Two solvents, xylene and heptane, are fed into a closed sample cup, each through its own short pipe in the lid. 100 pipes are needed a year.

Heights are from the lid's underside, in mm.
- A fitting on the lid grips a tube of 1/8 inch (3.2) with a ferrule. The tube's upper end stops at +12.
- The hole through the lid is 3.3 across, and the lid's lower boss ends at -6.5.
- The sample's surface can rise to about -15. It is dark, sticky oil and is being stirred.
- Flow up to 0.5 mL/s, in steps of 0.1 mL.
- Solvent must fall into the sample and not creep along the lid; oil must not enter the pipe.
- The pipe is wiped clean after each batch of samples.

The fitting asks for 3.2 mm tube, and the path is straight down, so this is a cut length of stock: 316 capillary, which stands both solvents and wiping, sawn and deburred.

The only real choice is where it ends. At -12 mm the mouth is 5.5 mm below the lid's boss, so drops let go there and don't run back along the lid. It is also about 3 mm above the highest sample, so oil isn't drawn in between steps. With the upper end at +12 mm, the tube is 24 mm long.

The 0.8 mm wall withstands the ferrule's grip and leaves a 1.6 mm bore. At 0.5 mL/s the solvent moves at 0.25 m/s, so the pressure loss over this length is negligible, and the small bore holds back little liquid: about 0.05 mL, half a step.

The model, in build123d:

```python
"""Dosing tube."""

from build123d import *

TUBE_D = 3.2
TUBE_WALL = 0.8
LID_TUBE_TOP = 12
DOSING_DEPTH = 12
TUBE_BEND = 12
CUT = Mode.SUBTRACT
corners = [(0, 0, LID_TUBE_TOP), (0, 0, -DOSING_DEPTH)]
radius = TUBE_BEND

with BuildPart() as tube:
    with BuildLine() as path:
        if len(corners) > 2:
            FilletPolyline(*corners, radius=radius)
        else:
            Line(*corners)
    with BuildSketch(Plane(corners[0], z_dir=Vector(corners[1]) - Vector(corners[0]))):
        Circle(TUBE_D / 2)
        Circle(TUBE_D / 2 - TUBE_WALL, mode=CUT)
    sweep(path=path.line)

result = tube.part
```
